Each footswitch of a guitar floor unit has a plunger that the player stamps on. This part guides the plunger, stops it and passes the stamp to the steel top. With 13 in a unit, 260,000 are needed a year.

Heights are from the seat on the top, positive upward.
- It fits a 12.2 mm hole. Below the seat lie up to 7.5 mm of metal, a 0.5 mm lock washer and a 2 mm thick M12 x 1 nut.
- Plunger: stem 6.2 mm; head 10 mm, its underside at 13 at rest. It must land after 4 mm.
- A clip on the stem, its upper face at −11, ends the return stroke against this part.
- A return spring, 8.2 mm outside, stands round the stem from height 2 to the head.
- A stamp reaches 1,000 N.
- The plunger must not jam when pressed off centre.

A stepped bore guides and stops the plunger. A 6.35 mm guide runs from −11 to 2, so the 6.2 mm stem has 13 mm of bearing, about twice its diameter, against off-centre presses. Above it an 8.5 mm bore holds the spring, and from height 9 a 10.3 mm cup takes the head.

The cup's floor is the stop. The head lands on a ring from 8.5 to 10 mm across, 21.8 mm², so 1,000 N gives 46 MPa, low for brass. The 16 mm collar then passes the load to the top.

The M12 thread is full down to −10, where the nut ends on the thickest stack, and a 1 mm lead-in follows. A 10.6 mm relief under the collar lets the threading tool run out, so the collar seats flat.

Apart from the knurl on the collar, every surface is round about one axis, so it is turned from free-cutting brass C360 bar in two set-ups, then nickel plated.

CAD program (CadQuery, mm):

```python
"""Bush."""

import cadquery as cq

BUSH_D = 16
BUSH_H = 14
BUSH_M = 12
BUSH_END = -11
RELIEF_D = 10.6
RELIEF_W = 1.5
CHAMFER = 0.5
GUIDE_D, SEAT_D, SEAT_Z, CUP_D, CUP_Z = 6.35, 8.5, 2, 10.3, 9  # stem guide, spring seat and the head's stop


def turned(profile):
    return cq.Workplane("XZ").polyline(profile).close().revolve(360, (0, 0, 0), (0, 1, 0))


r, m, c = BUSH_D / 2, BUSH_M / 2, CHAMFER
bush = turned([(0, BUSH_END), (m - 2 * c, BUSH_END), (m, BUSH_END + 2 * c), (m, -RELIEF_W), (RELIEF_D / 2, -RELIEF_W), (RELIEF_D / 2, 0),
               (r, 0), (r, BUSH_H - c), (r - c, BUSH_H), (0, BUSH_H)])
for d, z in ((GUIDE_D, BUSH_END), (SEAT_D, SEAT_Z), (CUP_D, CUP_Z)):
    bush = bush.cut(cq.Workplane("XY", origin=(0, 0, z)).circle(d / 2).extrude(BUSH_H - z))

result = bush
```
